A benchtop oven's 11 kg door swings at least 180° on two upright pins, 510 mm apart, and this bracket holds one of them to the cabinet: 2,000 a year, half at the door's top and half at its bottom, all wiped with alcohol. Measured from the pin's axis and the face of its thrust washer, the 9.85 mm pin leaves at least 4.8 mm between washer and head; the cabinet's front is 48 mm back, with two M5 threads about 26 mm from the washer toward the door's middle, one straight behind the pin and one 31 mm toward the latch; the door's face is 14 mm forward, its back 15.2 mm behind, and the cabinet's side 13 mm outward. The lower bracket bears the door's 108 N, both take 58 N sideways, and the door must be adjustable from side to side and must not strike the cabinet when thrown open.

One plate can serve top and bottom if it works either way up. I give it two 10 mm pin holes, 31 mm apart about its middle, and use whichever falls on the axis.

It is 4 mm S235 steel, cut by laser, folded once and chromed. The pin holes are reamed, which leaves the pin 0.15 mm of play. The 57 mm wide plate reaches 60 mm forward from the cabinet, and its 44 mm leg hides behind the door. The thickness fits under the pin's head with at least 0.8 mm to spare. At the bend the door's weight causes 108 × 46 / (57 × 4² / 6) = 33 MPa.

The screw slots are 8 × 5.5 mm, so the door can be set 1.5 mm to either side.

The leg ends 13 mm outside the pin's axis, level with the door's edge. The open door's face meets the leg there at 236°, just before it would reach the cabinet's side, so the plate is also the stop. With the door set 1.5 mm toward the latch, the cabinet's side lies 14.5 mm outward and the face still stops 1.0 mm short of it. Errors of 0.5 mm in both the cabinet's side and its front edge would take 0.7 mm of that. A 55 mm plate would leave only 0.1 mm, which is less than folded sheet can hold, so a thrown door could strike the cabinet. A 59 mm plate would leave 1.9 mm, but its leg would stick out 1 mm past the door's edge.

The model, in build123d:

```python
"""Hinge plate. Two pin holes let the same plate serve above and below.

Drawn as it sits at the door's top, with the pin's axis at x = 15.5, y = 0 and the cabinet toward +y.
The origin is midway between the pin holes, on the face away from the door; the washer's side is at z = -4.
"""

from build123d import *

FRAME_Y = 62
T = 1.2
CLEAR_M5 = 5.5
HINGE_Y = 14
HINGE_BORE = 10
HINGE_W, HINGE_T, HINGE_L, HINGE_LEG, HINGE_SPAN, HINGE_SLOT_Z = 57, 4, 60, 44, 31, 30  # the leg's end stops the open door
CUT = Mode.SUBTRACT
BELOW = (Align.CENTER, Align.CENTER, Align.MAX)
HINGE_HOLES = [(-HINGE_SPAN / 2, 0), (HINGE_SPAN / 2, 0)]


def flange(length, height, t=T, ears=0):
    """A square bend of radius t and its flange: the outside corner lies along y, the sheet runs to -x, the flange to -z."""
    with BuildPart() as p:
        with BuildSketch(Plane.XZ), Locations((-2 * t, -2 * t)):
            Circle(2 * t)
            Circle(t, mode=CUT)
            Rectangle(2 * t, 2 * t, align=Align.MIN, mode=Mode.INTERSECT)
        extrude(amount=length / 2, both=True)
        with Locations((-t / 2, 0, -2 * t)):
            Box(t, length + 2 * ears, height - 2 * t, align=BELOW)
    return p.part


heel = FRAME_Y - HINGE_Y
with BuildPart() as p:
    with Locations((0, heel - HINGE_L / 2 - HINGE_T)):
        Box(HINGE_W, HINGE_L - 2 * HINGE_T, HINGE_T, align=BELOW)
    fillet(p.edges().filter_by(Axis.Z).group_by(Axis.Y)[0], 8)
    add(Pos(0, heel) * Rot(0, 0, 90) * flange(HINGE_W, HINGE_LEG, HINGE_T))
    with Locations(HINGE_HOLES):
        Hole(HINGE_BORE / 2)
    with BuildSketch(Plane.XZ.offset(-heel)), Locations((0, -HINGE_SLOT_Z)), Locations(HINGE_HOLES):
        SlotOverall(8, CLEAR_M5)
    extrude(amount=HINGE_T, mode=CUT)

result = p.part
```
